Inside a solar fuse holder, this contact joins the fuse's spring grip to the socket of a mating 4 mm PV plug. It carries 10 A.

Take zero at the face that the grip sits on.
- The grip is 0.4 mm thick, with a 2.6 mm hole, and lies on the minus side. It must be fixed for good, from that side.
- The fuse's end is at -2.0 mm when centred, and wants 0.5 to 1.25 mm of room before it meets a stop here.
- The housing has a 4.15 mm hole from 0.2 mm to a ledge at 19.3 mm, then a 5.75 mm recess to 21.0 mm. The contact enters from the recess side.
- The mating socket needs a 4.0 mm round pin that ends at 32 mm.

Mating pushes on it with about 7 N. It runs at up to 100 °C, in a sealed space. Yearly need: 300,000.

Everything here is round and grows from a 4 mm shank, so I cold head it from copper wire and plate it with silver. Turned from 5.6 mm bar, nearly half the copper would become chips.

A 5.6 mm flange, 1.5 mm thick, sits on the ledge and takes the mating push. Its edges have 0.2 mm radii, which heading needs. It ends 0.2 mm below the top of its recess.

The tail is 2.5 mm across and passes through the grip. Riveting upsets it to a head 4 mm across and 0.8 mm high, so the joint clamps metal on metal. The head ends at -1.2 mm and doubles as the fuse's stop, with 0.8 mm of room. At its thinnest, the tail carries 10 A through 4.9 mm², about 2 A/mm².

The front is a plain 4.0 mm pin. Its last millimetre tapers and is rounded, to spread the socket's springs without scraping them.

The model, in CadQuery:

```python
"""Pin contact."""

import cadquery as cq

EDGE = 0.3  # edges within this distance of a place are picked for rounding
CHAMBER_AT = 4.3
RECEPTACLE_L = 39.5
BORE_L = 23
END_PLAY = 0.2  # the rivet clamps metal only
GRIP_AT = CHAMBER_AT + END_PLAY  # from zero to the housing's shoulder, where RECEPTACLE_L starts
TAIL_D, HEAD_D, HEAD_H = 2.5, 4, 0.8
SHANK_D = 4
FLANGE_D = 5.6
FLANGE_L = 1.5
FLANGE_R = 0.2
PIN_D, PIN_RECESS, PIN_TIP_D, PIN_TIP_L = 4, 12, 2.8, 1  # standard 4 mm PV pin, beyond a finger's reach
PIN_L = GRIP_AT + RECEPTACLE_L - PIN_RECESS
PIN_SEAT = GRIP_AT + RECEPTACLE_L - BORE_L - END_PLAY - FLANGE_L
GRIP_T = 0.4
TAIL_L = GRIP_T + HEAD_H * (HEAD_D / TAIL_D) ** 2  # before it is upset


def half_section(rows):
    """What a round feature is revolved from: rows of (x, diameter)."""
    points = [(rows[0][0], 0), *[(x, d / 2) for x, d in rows if d], (rows[-1][0], 0)]
    return cq.Workplane("XY").polyline(points).close()


def contact(seat, front, riveted):
    """Tail (upset over the grip, or still straight), shank and flange, and then the rows of front."""
    head = [(-GRIP_T - HEAD_H, HEAD_D), (-GRIP_T, HEAD_D), (-GRIP_T, TAIL_D)]
    rows = [*(head if riveted else [(-TAIL_L, TAIL_D)]), (0, TAIL_D), (0, SHANK_D),
            (seat, SHANK_D), (seat, FLANGE_D), *front]
    return (
        half_section(rows)
        .revolve(360, (0, 0, 0), (1, 0, 0))
        .edges("%CIRCLE")
        .filter(lambda e: abs(e.Center().x - seat) < EDGE)
        .fillet(FLANGE_R)
    )


riveted = True

foot = PIN_SEAT + FLANGE_L
pin = (
    contact(PIN_SEAT, [(foot, FLANGE_D), (foot, PIN_D), (PIN_L - PIN_TIP_L, PIN_D), (PIN_L, PIN_TIP_D)], riveted)
    .edges("%CIRCLE")
    .filter(lambda e: abs(e.Center().x - foot) < EDGE)
    .fillet(FLANGE_R)
    .edges("%CIRCLE")
    .filter(lambda e: e.Center().x > PIN_L - PIN_TIP_L - EDGE)
    .fillet(PIN_TIP_L)
)

result = pin
```
